The spindle hangs a toy robot's pelvis under its spinning body and drives the legs. Heights are from the lower end of the pelvis's nylon bearing.

The bearing is 13 mm outside, with a bore that narrows from 10.15 mm to 9.8 mm at 12.5 mm. There the body's neck begins, with a socket up to 16 mm: 9.5 mm round with two flats 6.1 mm apart. An M2.5 × 12 screw from below enters a nut at 17.2 mm.

Underneath, an acetal ring 2.2 mm thick, with its lower face at −2.0 mm, drives the legs. Inside it are two opposite noses, 16.1 mm between their tips, with flanks 20 degrees off the tangent; elsewhere it clears 16.9 mm. The spindle must turn this ring at 75 mN m, let it click round before 155, and back it against upward thrust. A shaft with its pinion passes just below −2.2 mm, and walls stand 12 mm either side. A pull of 67 N may come on the pelvis. Greased; 100,000 a year.

One acetal moulding does three jobs: journal, drive and clutch. Acetal slides well in the nylon bearing. The journal is 10 mm across at its foot, narrows as the bore does, and ends in a key with 6 mm flats, so the body turns it without loading the screw. The screw's head sits high in a 5.8 mm well, out of the shaft's way.

The foot is a disc of 16.8 mm with 22 flutes, 0.4 mm deep, their flanks at the noses' 20 degrees. To pass a ridge, each nose must spring out (16.8 − 16.1)/2 = 0.35 mm; the ring bends, and the spindle stays stiff. I expect about 120 mN m when greased, to be measured. Above the ring a flange of 20.8 mm takes its thrust.

A recess of 13.8 mm in the flange lets the bearing's end down inside, which saves height. A pull of 67 N bears on about 52 mm² there, 1.3 MPa.

The model, in build123d:

```python
"""Spindle. The waist's lower journal. It turns with the body; its fluted disc drives the leg crown, and the flange over that takes the mesh's thrust.
Here z is counted from the floor under the toy; the lower end of the pelvis's bearing lies at z = 48.96."""

import math
from build123d import *

WALL = 1.5
DRAFT = 1
FAR = 60
LEG_CRANK_Z = 43
SHIFT = 0.35
LEG_STAGE = (10, 30)
LEG_MODULE = 0.6
SPINDLE_D = 10
SPINDLE_FLATS = 6
SPINDLE_TOP_Z = 65
SPINDLE_SEAT_Z = 59
THRUST_Z = 61.5
FLUTES, FLUTED_D, FLUTE_DEEP, FLUTE_SLOPE, SPINDLE_DISC_T, SPINDLE_RECESS_D = 22, 16.8, 0.4, 20, 1.7, 13.8
LEG_CROWN_T = 2.2
NOSE_ANGLE = 40


def step(point, distance, angle):
    return point[0] + distance * math.cos(math.radians(angle)), point[1] + distance * math.sin(math.radians(angle))


def spot(axis, u, v, h):
    """The point at h along an axis; u and v are the other two coordinates, in the order x, y, z."""
    return Vector(*{"x": (h, u, v), "y": (u, h, v), "z": (u, v, h)}[axis])


def outline(points, place):
    """A closed wire through (u, v) corners; a third number rounds that corner."""
    corners, runs = [place(p[0], p[1]) for p in points], []
    for k, here in enumerate(corners):
        radius = points[k][2] if len(points[k]) > 2 else 0
        back, on = (corners[k - 1] - here).normalized(), (corners[(k + 1) % len(corners)] - here).normalized()
        half = math.radians(back.get_angle(on)) / 2
        reach = radius / math.tan(half)
        runs.append([here + back * reach, here + (back + on).normalized() * radius * (1 / math.sin(half) - 1), here + on * reach] if radius else [here])
    edges = []
    for run, following in zip(runs, runs[1:] + runs[:1]):
        edges += [Edge.make_three_point_arc(*run)] if len(run) == 3 else []
        edges.append(Edge.make_line(run[-1], following[0]))
    return Wire(edges)


def grown(points, by):
    """The same corners, moved outward."""
    way = math.copysign(1, sum(a[0] * b[1] - a[1] * b[0] for a, b in zip(points, points[1:] + points[:1])))
    out = []
    for a, p, b in zip(points[-1:] + points[:-1], points, points[1:] + points[:1]):
        come, go = Vector(p[0] - a[0], p[1] - a[1]).normalized(), Vector(b[0] - p[0], b[1] - p[1]).normalized()
        shift = Vector(come.Y + go.Y, -come.X - go.X) * (way * by / (1 + come.dot(go)))
        out.append((p[0] + shift.X, p[1] + shift.Y, *(max(r + by * way * math.copysign(1, come.cross(go).Z), 0.1) for r in p[2:])))
    return out


def bar(u, v, length, width, angle):
    """The corners of a slanted rectangle about its middle."""
    return [step(step((u, v), a * length / 2, angle), b * width / 2, angle + 90) for a, b in ((-1, -1), (1, -1), (1, 1), (-1, 1))]


def prism(axis, points, start, end, draft=0, wire=outline):
    """An extrusion along an axis, true to size at its start and narrowing by the draft."""
    base = wire(points, lambda u, v: spot(axis, u, v, start))
    if not draft:
        return Solid.extrude(Face(base), spot(axis, 0, 0, end - start))
    tip = wire(grown(points, -abs(end - start) * math.tan(math.radians(draft))), lambda u, v: spot(axis, u, v, end))
    return Solid.make_loft([base, tip], ruled=True)


def peg(axis, at, d, start, end, draft=0):
    """A round pin or hole along an axis, d across at its start and narrowing by the draft."""
    plane = Plane(spot(axis, *at, start), x_dir=spot(axis, 0, 1, 0), z_dir=spot(axis, 0, 0, end - start))
    long = abs(end - start)
    return Solid.make_cone(d / 2, d / 2 - long * math.tan(math.radians(draft)), long, plane) if draft else Solid.make_cylinder(d / 2, long, plane)


def common(a, *others):
    for other in others:
        a = Part() + (a & other)
    return a


def crown_root(stage, module):
    """From the pinion's axis to the floor between the crown's teeth."""
    return module * (stage[0] / 2 + SHIFT + 1.25)


def crown_rim(stage, module):
    return module * (stage[1] / 2 - 0.1), module * (stage[1] / 2 + 2.1)


def spindle_key(more, start, end):
    return common(peg("z", (0, 0), SPINDLE_D - 0.6 + more, start, end), prism("z", bar(0, 0, SPINDLE_FLATS + more, FAR, 0), start, end))


SPINDLE_FOOT_Z = LEG_CRANK_Z + crown_root(LEG_STAGE, LEG_MODULE)
SPINDLE_DISC_Z, SPINDLE_FLANGE_Z, LEG_CROWN_R = SPINDLE_FOOT_Z + SPINDLE_DISC_T, SPINDLE_FOOT_Z + LEG_CROWN_T, crown_rim(LEG_STAGE, LEG_MODULE)[1] + 0.15
FLUTE, FLUTE_ROOT_R = [(0, 0), *(step((0, 0), 3, way * (90 - FLUTE_SLOPE)) for way in (-1, 1))], FLUTED_D / 2 - FLUTE_DEEP

with BuildPart() as spindle:
    with BuildSketch(Plane.XY.offset(SPINDLE_FOOT_Z)):
        Circle(FLUTED_D / 2)
        with PolarLocations(FLUTE_ROOT_R, FLUTES, NOSE_ANGLE):
            Polygon(*FLUTE, align=None, mode=Mode.SUBTRACT)
    extrude(amount=LEG_CROWN_T)
    add(peg("z", (0, 0), 2 * LEG_CROWN_R, SPINDLE_FLANGE_Z, SPINDLE_FLANGE_Z + WALL, DRAFT))
    add(peg("z", (0, 0), SPINDLE_RECESS_D, SPINDLE_DISC_Z, SPINDLE_FLANGE_Z + WALL, -DRAFT), mode=Mode.SUBTRACT)  # for the foot of the waist's bearing
    add([peg("z", (0, 0), SPINDLE_D, SPINDLE_DISC_Z, THRUST_Z - 0.1, 0.8), spindle_key(0, THRUST_Z - 0.1, SPINDLE_TOP_Z)])
    chamfer(spindle.faces().sort_by(Axis.Z)[-1].edges(), 0.4)
    add([peg("z", (0, 0), 5.8, SPINDLE_SEAT_Z, 40, -0.8), peg("z", (0, 0), 2.8, 40, 70)], mode=Mode.SUBTRACT)

result = spindle.part
```
